A table-top walking toy has a body of five plastic frames stacked side by side. We need the rod that lines them up and holds them together. Three rods go in each toy, so 150,000 a year.

Take the middle of the stack as x = 0. The frames fill x = −50 to 50 mm, and their bores are 2.15 mm at the narrowest. A cap sits on each end, out to x = ±56 mm. It holds an ISO 4032 M2 nut with its outer face at ±55.6 mm. The customer tightens the caps by finger, which I put at 50 N of pull. The frames are slid on by hand, one after another, so the rod must enter easily. Use is indoors and dry, but the rod ends stay in sight and get touched.

The frame bores and the nuts settle the diameter at 2 mm, which leaves 0.15 mm for sliding. I cut the rod from stainless steel wire and thread both ends M2. Stainless needs no plating where the ends show.

The length is 115 mm. Each end then stands 1.9 mm past its nut, so every thread of the nut is engaged even if the stack comes out a little long. The middle stays plain, because it acts as the dowel for the frames.

Finger tightening puts 50 N on the 2.07 mm² stress area of an M2 thread, which is 24 MPa and far below what the steel bears. A 0.3 mm chamfer at each end helps the rod into the bores and starts the nut.

The part in build123d (millimetres):

```python
"""Tie rod."""

from build123d import *

LEAD = 0.3
TIE_D = 2
TIE_LENGTH = 115


def shank(d, x0, x1, y=0.0, z=0.0, lead=0.0, mode=Mode.ADD):
    """A round along X, chamfered at both ends by lead."""
    with BuildPart() as rod:
        with Locations(((x0 + x1) / 2, y, z)):
            Cylinder(d / 2, abs(x1 - x0), rotation=(0, 90, 0))
        if lead:
            chamfer(rod.edges().filter_by(GeomType.CIRCLE), lead)
    add(rod.part, mode=mode)


with BuildPart() as rod:
    shank(TIE_D, -TIE_LENGTH / 2, TIE_LENGTH / 2, lead=LEAD)

result = rod.part
```
